Two 625 ball bearings (5 x 16 x 5 mm) carry the propeller shaft of a small ROV thruster. They share a 16 mm bore in an aluminium housing, with 5 mm between their facing sides. A screwed mount presses on the outer ring of one and clamps both against a shoulder.

The part wanted here passes that clamping force from one outer ring to the other.
- It must not touch the inner rings, or the 7.5 mm sleeve between them, which turn at up to 4,000 rpm.
- That sleeve is also 5 mm long. The two lengths must agree within 0.02 mm, or clamping takes away the bearings' play.
- It slides into the bore together with the shaft and both bearings.
- 400 are needed a year, for a dry, greased space.

Length is what matters here; the rest is a ring. It is turned from aluminium tube and both faces are finished, so that its 5 mm can be matched to the inner sleeve within 0.02 mm. Aluminium also expands with the housing round it.

The outside is 15.9 mm, which slides in the 16 mm bore. A 0.3 mm chamfer on one end helps it in.

The inside is 12.5 mm. That leaves a wall of 1.7 mm to carry the clamping force on the outer rings, and 2.5 mm of air to the turning sleeve.

The model, in CadQuery:

```python
"""Bearing spacer."""

import cadquery as cq

BEARING_D = 16
BEARING_W = 5
BEARING_Z = (50, 60)
SPACER_ID, BEARING_SPACER_L = 12.5, BEARING_Z[1] - BEARING_Z[0] - BEARING_W


spacer = (
    cq.Workplane("XY")
    .circle((BEARING_D - 0.1) / 2)
    .extrude(BEARING_SPACER_L)
    .faces(">Z")
    .edges()
    .chamfer(0.3)
    .faces("<Z")
    .workplane()
    .hole(SPACER_ID)
)

result = spacer
```
